This part frees an optical module from its cage when a handle is pulled. Datum, mm: x back from the module's front face, y from the centreline, z up from the body's underside.

The module's sides are at |y|=9.175, with grooves 0.6 deep at z=1.25–7.05. Its nose top may carry the part up to z=10.3, in front of a step at x=7.2 that stops the return. Cage flaps sit against shoulders at x=38.4. They need a dip 0.9 deep there, and must be lifted at least 0.55 by a forward move of 2. To take the dip, the grooves are 1.5 deep up to the shoulders, from x=26 above z=2.4 and from x=31.3 below it, each after a slope 3.4 long. A pocket 2.2 high about z=4.15 runs on to x=40.9.

Return springs, 1.4 across, push back from x=1.2 at |y|=7.9, z=4.15, with up to 3.5 N each; fitted length about 8.5. Forward travel ends on slot faces at x=15.1, |y|=7.4–8.6, z=1.25–2.4. A soft handle is moulded on in front of x=-2.1 and pulls with up to 90 N. Make 200,000 a year.

I make it as one stamping of 0.5 mm 304 strip: two arms joined by a band over the nose. One piece keeps both sides in step. The strip is quarter hard, because I estimate about 340 MPa at the band's corner under 90 N, and annealed 304 yields near 210 MPa.

Each arm dips 0.9 mm for the flap. Behind the dip a tip 2 mm wide rises again over 2.2 mm, a ramp of 22 degrees, and a 2 mm pull lifts the flap by 0.8 mm.

A finger 1.1 mm wide, lanced out of each arm and bent inwards, takes the spring. A lug 2.4 mm long, bent in from the lower edge, ends the stroke: 45 N over 0.5 x 2.4 mm is a mean shear of 38 MPa. But the slot face pushes about 0.84 mm inward of the arm's middle, and this twist of 38 N·mm adds about 38 / (0.29 x 2.4 x 0.5²) = 218 MPa at the lug's root. The direct shear peaks at the same spot, at 1.5 times its mean or 56 MPa. The sum, about 274 MPa, stays under the roughly 300 MPa at which quarter-hard 304 yields in shear; annealed strip, at about 120 MPa, would yield there. Reliefs beside the lug let it bend cleanly.

The front tangs step in by 0.6 mm, so that the handle can cover both faces. Three 1.7 mm holes in each key it.

The model, in FreeCAD:

```python
"""Latch slider."""

import math

import FreeCAD as App
import Part
from FreeCAD import Vector

WIDTH, HEIGHT, LENGTH = 18.35, 8.5, 72.2
HALF = WIDTH / 2
STOP_X = LENGTH - 4.2  # meets the cage's stop tab
SHOULDER_X = STOP_X - 29.6  # the cage's flaps catch here
NOSE_TOP = 10.3
LEDGE = 1.25
GROOVE_TOP = 7.05
PLAY = 0.1
SHEET = 0.5
BEND_R = 0.5
ARM_Y = HALF - SHEET / 2
ARM_Z0, ARM_Z1, ARM_END = LEDGE + PLAY, GROOVE_TOP - PLAY, SHOULDER_X - 0.2
ARM_MID = (ARM_Z0 + ARM_Z1) / 2
BAND_X0, BAND_X1 = 0.2, 7.2
DIP = 0.9
DIP_X0 = 30.4
DIP_X1 = 33.8
DIP_R = 4
TIP_WIDTH = 2
TIP_X = SHOULDER_X
TIP_END = 40.6
TANG_TOP, JOGGLE, JOGGLE_X = 7.3, 0.6, -0.5
TANG_END, TANG_STEP, TANG_FOOT = -8.3, 4.6, -5
TANG_HOLES, TANG_HOLE_D = [(-3.7, 2.95), (-3.7, 5.7), (-6.6, 5.7)], 1.7  # key the pull tab
WINDOW_X, WINDOW_SIZE = 7.4, (2, 1.8)
LANCE_X0, LANCE_X1, LANCE_HEIGHT, FINGER_X, FINGER_WIDTH, FINGER_Y = 9, 12, 2.3, 10, 1.1, 7.25
LUG_X0, LUG_X1, LUG_Z, LUG_Y, RELIEF, RELIEF_Z = 17.1, 19.5, 1.8, 7.6, 0.6, 2.6
ARM_PATH = [(TANG_END, ARM_Y - JOGGLE), (JOGGLE_X - JOGGLE, ARM_Y - JOGGLE), (JOGGLE_X, ARM_Y), (DIP_X0, ARM_Y),
            (DIP_X1, ARM_Y - DIP), (TIP_X, ARM_Y - DIP), (TIP_END, ARM_Y)]
ARM_RADII = [BEND_R, BEND_R, DIP_R, DIP_R, BEND_R]
ARM_OUTLINE = [(BAND_X0, TANG_TOP), (TANG_END, TANG_TOP), (TANG_END, TANG_STEP), (TANG_FOOT, ARM_Z0), (ARM_END, ARM_Z0),
               (ARM_END, ARM_MID - TIP_WIDTH / 2), (TIP_END, ARM_MID - TIP_WIDTH / 2), (TIP_END, ARM_MID + TIP_WIDTH / 2),
               (ARM_END, ARM_MID + TIP_WIDTH / 2), (ARM_END, ARM_Z1), (BAND_X1, ARM_Z1)]
CORNER_R = 0.3


def bent_strip(points, radii, thickness, extrusion):
    """A strip along its middle line, with these inside radii, extruded across its section."""
    axis = Vector(extrusion).normalize()
    normals = [axis.cross((b - a).normalize()) for a, b in zip(points, points[1:])]

    def side(offset):
        """The start, the edges and the end of one side."""
        start = points[0] + normals[0] * offset
        end = points[-1] + normals[-1] * offset
        edges = []
        last = start
        for corner, n0, n1, radius in zip(points[1:], normals, normals[1:], radii):
            bend = math.copysign(radius + thickness / 2, n0.cross(n1).dot(axis))  # positive to the left
            center = corner + (n0 + n1) * (bend / (1 + n0.dot(n1)))
            a, middle, b = [center - n * (bend - offset) for n in (n0, (n0 + n1).normalize(), n1)]
            edges += [Part.makeLine(last, a), Part.Arc(a, middle, b).toShape()]
            last = b
        edges.append(Part.makeLine(last, end))
        return start, edges, end

    left_start, left_edges, left_end = side(thickness / 2)
    right_start, right_edges, right_end = side(-thickness / 2)
    section = left_edges + [Part.makeLine(left_end, right_end)]
    section += right_edges[::-1] + [Part.makeLine(right_start, left_start)]
    return Part.Face(Part.Wire(section)).extrude(extrusion)


def edges_along_y(shape):
    """The straight edges that run across the arm's sheet."""
    return [e for e in shape.Edges if abs(e.tangentAt(e.FirstParameter).y) > 0.99]


def rounded_cutter(x, width, height):
    """A cutter for a window with rounded corners, through the arm at its mid height."""
    box = Part.makeBox(width, WIDTH, height, Vector(x - width / 2, 0, ARM_MID - height / 2))
    return box.makeFillet(CORNER_R, edges_along_y(box))


outline = [Vector(x, 0, z) for x, z in ARM_OUTLINE + [(BAND_X1, HEIGHT), (BAND_X0, HEIGHT)]]
side = Part.Face(Part.makePolygon(outline + outline[:1])).extrude(Vector(0, WIDTH, 0))
side = side.makeFillet(CORNER_R, [e for e in edges_along_y(side) if e.CenterOfMass.z < HEIGHT - 0.01])
holes = [Part.makeCylinder(TANG_HOLE_D / 2, WIDTH, Vector(x, 0, z), Vector(0, 1, 0)) for x, z in TANG_HOLES]
relief = Part.makeBox(LUG_X1 - LUG_X0 + 2 * RELIEF, WIDTH, 2 * RELIEF_Z, Vector(LUG_X0 - RELIEF, 0, -RELIEF_Z))
side = side.cut(holes + [
    rounded_cutter(WINDOW_X, *WINDOW_SIZE),
    rounded_cutter((LANCE_X0 + LANCE_X1) / 2, LANCE_X1 - LANCE_X0, LANCE_HEIGHT),
    relief,
])
arm = bent_strip([Vector(x, y, 0) for x, y in ARM_PATH], ARM_RADII, SHEET, Vector(0, 0, NOSE_TOP)).common(side)

# the finger that the spring pushes, and the stop lug
finger_z = ARM_MID - FINGER_WIDTH / 2
finger = bent_strip(
    [Vector(LANCE_X0, ARM_Y, finger_z), Vector(FINGER_X, ARM_Y, finger_z), Vector(FINGER_X, FINGER_Y, finger_z)],
    [BEND_R],
    SHEET,
    Vector(0, 0, FINGER_WIDTH),
)
lug = bent_strip(
    [Vector(LUG_X0, ARM_Y, RELIEF_Z), Vector(LUG_X0, ARM_Y, LUG_Z), Vector(LUG_X0, LUG_Y, LUG_Z)],
    [BEND_R],
    SHEET,
    Vector(LUG_X1 - LUG_X0, 0, 0),
)
arm = arm.multiFuse([finger, lug])

top = NOSE_TOP - SHEET / 2
band = bent_strip(
    [Vector(BAND_X0, y, z) for y, z in [(-ARM_Y, HEIGHT), (-ARM_Y, top), (ARM_Y, top), (ARM_Y, HEIGHT)]],
    [BEND_R] * 2,
    SHEET,
    Vector(BAND_X1 - BAND_X0, 0, 0),
)

result = band.multiFuse([arm, arm.mirror(Vector(0, 0, 0), Vector(0, 1, 0))]).removeSplitter()
Part.show(result)
```
